The wheel of a small robot vacuum cleaner needs a body between its soft tyre and its steel axle. Positions are from the middle of the tread, outboard positive.

- Tyre: TPE, moulded onto this part; 65 mm outside, 10.6 mm wide, with grooves 2.4 mm deep and at least 2.5 mm of rubber below them over most of the width. It must not creep or come off sideways.
- Axle: pushed in from the inboard side. Its knurl is 11.5 mm long, 5.35 mm over the crests, and ends at +3.8 mm.
- A fixed bearing bush, 5 mm bore and 9 mm outside, ends at -8.3 mm. The wheel may touch it lightly as an end stop.
- Loads: 12 N from the floor; 0.67 N m when the motor stalls.
- Room: 14 mm wide at the rim. The outboard face is seen and collects hair, so it should be closed.
- 200,000 a year.

Polypropylene is the choice because TPE bonds to it in the mould. The tyre sits in a channel 1.7 mm deep between 1.5 mm flanges, which two slides form; the rim is 12.2 mm wide.

A 1.8 mm web closes the outboard side. All ribs stand on its inboard face, so one core pulls them: six spokes inside a ring, and 24 short ribs from the ring to the rim, one every 6.7 mm. They are 1.1 mm thick at their edges.

The boss reaches in to -8.2 mm, 0.1 mm from the bush. Its bore is blind, so the axle is pressed until it bottoms, under 2.3 mm of plastic. The last 5.5 mm are straight at 5 mm, and there the knurl bites 0.35 mm on the diameter; the rest is drafted. Stall puts 670 / 2.5 = 268 N on π × 5 × 5.5 = 86 mm², or 3 MPa in shear.

The part in CadQuery (millimetres):

```python
"""Hub."""

import math
import cadquery as cq

DRAFT = 1
RIB_DRAFT = 0.6
ROOT_R = 0.4  # at the foot of ribs and bosses
LEAD_IN = 0.3
RIM_W = 12.2
RIM_OPENING_D = 51
RIM_FLANGE_D = 58
RIM_FLANGE_T = 1.5
RIM_BED_D = 54.6
RIM_EDGE_R = 0.6
WEB_T = 1.8
WEB_RECESS = 0.7
CROWN_D = 13
RING_RIB_D = 32.7
HUB_RIB_T = 1.1
HUB_RIB_Z = -4.6
SPOKES = 6
RIM_RIBS = 24
HUB_BOSS_D = 10.7
HUB_BORE_D = 5
HUB_LAND = 5.5  # the straight part of the bore, under a drafted mouth
TREAD_Z = 22.3  # the middle of the tread, from the seam of the gear case; AXLE_TOP_Z, OUTER_BUSH_Z and HUB_FACE_Z start there too
AXLE_D = 5
AXLE_TOP_Z = 26.1
OUTER_BUSH = AXLE_D, 9, 8
OUTER_BUSH_Z = 6
END_PLAY = 0.1  # at the hub; the wheel has 0.25 in all
HUB_FACE_Z = OUTER_BUSH_Z + OUTER_BUSH[2] + END_PLAY


def slope(degrees):
    return math.tan(math.radians(degrees))


def rounded_polygon(corners):
    """A sketch through corners (x, y) or (x, y, radius)."""
    points = [corner[:2] for corner in corners]
    shape = cq.Sketch().polygon(points + points[:1])
    for x, y, radius in (corner for corner in corners if len(corner) == 3):
        shape = shape.vertices(cq.selectors.NearestToPointSelector((x, y, 0))).fillet(radius).reset()
    return shape


def turned(corners):
    """A solid of revolution from corners (r, z)."""
    return cq.Workplane("XZ").placeSketch(rounded_polygon(corners)).revolve(360, (0, 0, 0), (0, 1, 0))


def rib(start, end, thickness, z0, z1):
    """A drafted rib along x from start to end, that thickens from its edge at z0 towards its root at z1."""
    wide = thickness / 2 + abs(z1 - z0) * slope(RIB_DRAFT)
    return (
        cq.Workplane("YZ", origin=(start, 0, 0))
        .polyline([(-thickness / 2, z0), (thickness / 2, z0), (wide, z1), (-wide, z1)])
        .close()
        .extrude(end - start)
    )


def rim_channel():
    """The tyre's seat in the rim, as corners (r, z) from the inner flange to the outer one."""
    side = RIM_W / 2 - RIM_FLANGE_T
    return [(RIM_FLANGE_D / 2, -side), (RIM_BED_D / 2, -side + 0.1), (RIM_BED_D / 2, side - 0.1), (RIM_FLANGE_D / 2, side)]


def make_hub():
    half, web_out = RIM_W / 2, RIM_W / 2 - WEB_RECESS
    web_in, face, bottom = web_out - WEB_T, HUB_FACE_Z - TREAD_Z, AXLE_TOP_Z - TREAD_Z
    ring_root = HUB_RIB_T / 2 + (web_in - HUB_RIB_Z) * slope(DRAFT)
    mouth_r = HUB_BORE_D / 2 + (bottom - HUB_LAND - face - LEAD_IN) * slope(RIB_DRAFT)
    hub = turned([
        (0, bottom), (HUB_BORE_D / 2, bottom), (HUB_BORE_D / 2, bottom - HUB_LAND), (mouth_r, face + LEAD_IN), (mouth_r + LEAD_IN, face),
        (HUB_BOSS_D / 2 - 0.1, face, 0.4), (HUB_BOSS_D / 2 + 0.1, web_in),
        (RING_RIB_D / 2 - ring_root, web_in), (RING_RIB_D / 2 - HUB_RIB_T / 2, HUB_RIB_Z - 0.2), (RING_RIB_D / 2 + HUB_RIB_T / 2, HUB_RIB_Z - 0.2), (RING_RIB_D / 2 + ring_root, web_in),
        (RIM_OPENING_D / 2 - 0.2, web_in), (RIM_OPENING_D / 2, -half, RIM_EDGE_R), (RIM_FLANGE_D / 2, -half, RIM_EDGE_R),
        *rim_channel(),
        (RIM_FLANGE_D / 2, half, RIM_EDGE_R), (RIM_OPENING_D / 2 + 0.7, half, 0.5), (RIM_OPENING_D / 2, web_out, 0.5),
        (CROWN_D / 2 + 1, web_out, 1), (CROWN_D / 2 - 1, half, 1), (0, half),
    ])
    spoke = rib(HUB_BOSS_D / 2 - 1, RING_RIB_D / 2, HUB_RIB_T, HUB_RIB_Z, web_in)
    for i in range(SPOKES):
        hub = hub.union(spoke.rotate((0, 0, 0), (0, 0, 1), i * 360 / SPOKES))
    rim_rib = rib(RING_RIB_D / 2, RIM_OPENING_D / 2 + 0.5, HUB_RIB_T, HUB_RIB_Z, web_in)
    for i in range(RIM_RIBS):
        hub = hub.union(rim_rib.rotate((0, 0, 0), (0, 0, 1), i * 360 / RIM_RIBS))
    return hub.edges().filter(lambda e: abs(e.Center().z - web_in) < 0.01).fillet(ROOT_R)


result = make_hub()
```
